Two power conductors at 52 V rise side by side through a window in a drone's upper deck. A dropped screw or tool must not bridge their upright runs. Design what keeps them apart.

The datum is the deck's top face, on the centreline, at the window's rear edge; y runs forward, z up.

- The window is 60 mm wide and 36 mm long; the deck is 1 mm thick.
- The conductors are 15 mm wide, centred at x = ±17. They rise at y = 28 to 30, from z = -25.4 to 22.6, and move by a millimetre or so on soft mounts.
- A circuit board's edge lies at y = 40, z = 11 to 12.6. The plastic carrier under it reaches back to y = 36, at z = 2 to 11, and moves by a millimetre or so with it. Another board's top is at z = -33.4.
- The deck has an M3 thread at x = 0, y = -6.
- It must come out from above for service, and stand the heat of a closed box.
- 100 a year.

Between the conductors there are 19 mm. A fin 3 mm thick on the centreline leaves 8 mm on each side, plenty for their movement, and is stiff enough to hang from one end.

It reaches forward to y = 34, which is 4 mm past the upright runs, 2 mm short of the carrier, enough for its movement, and 6 mm short of the board's edge. It stands from z = -22 to 26, so it ends 3.4 mm above the conductors' upper bend. Below, it stops 1.4 mm above their lower flat ends; those are not divided, nor are the upper ones forward of y = 34.

A foot of 14 x 13 mm, 3.5 mm thick, lies on the deck behind the window and takes one M3 screw. The fin's rear edge sits 0.3 mm inside the window, so the window's edge stops it after turning by about 9 degrees, short of the conductors, if the screw sits in the middle of its hole. With the hole's 0.2 mm of play to each side, a loose fin can turn by about 13 degrees and just touch one; as it insulates, it still keeps them apart. The upper rear corner is cut away on a slant, which leaves the screw open to a driver from above. Nylon insulates, and printed from powder, fin and foot are one piece without a tool.

CAD program (FreeCAD, mm):

```python
"""Bus divider. An insulating fin that hangs between the bus bars.

The window's rear edge, the brief's datum, lies here at y = -102; z counts from the deck's top face."""

import FreeCAD as App
import Part
from FreeCAD import Vector

M3_CLEAR = 3.4
BUS_WINDOW, BUS_WINDOW_Y = (60, 36), -84
FLANGE_T = 3.5
DIVIDER_L, DIVIDER_T, DIVIDER_Z, DIVIDER_FOOT, DIVIDER_SCREW = 34, 3, (-22, 26), (14, 13), (0, -108)

edge, (low, high) = BUS_WINDOW_Y - BUS_WINDOW[1] / 2, DIVIDER_Z

corners = [Vector(-DIVIDER_T / 2, y, z) for y, z in [
    (edge + 0.3, low), (edge + DIVIDER_L, low), (edge + DIVIDER_L, high), (edge + DIVIDER_L / 2, high),
    (edge - 1, 8), (edge - 1, 0), (edge + 0.3, 0)]]
fin = Part.Face(Part.makePolygon(corners + corners[:1])).extrude(Vector(DIVIDER_T, 0, 0))
rounded = [Vector(0, corner.y, corner.z) for corner in corners[1:4]]
fin = fin.makeFillet(2, [e for e in fin.Edges
                         if any(e.CenterOfMass.distanceToPoint(p) < 1e-4 for p in rounded)])

x, y = DIVIDER_SCREW
length, width = DIVIDER_FOOT
foot = Part.makeBox(length, width, FLANGE_T, Vector(x - length / 2, y - width / 2, 0))
foot = foot.makeFillet(2, [e for e in foot.Edges if abs(e.CenterOfMass.z - FLANGE_T / 2) < 1e-4])
foot = foot.cut(Part.makeCylinder(M3_CLEAR / 2, FLANGE_T + 2, Vector(x, y, -1)))

result = fin.fuse(foot).removeSplitter()
Part.show(result)
```
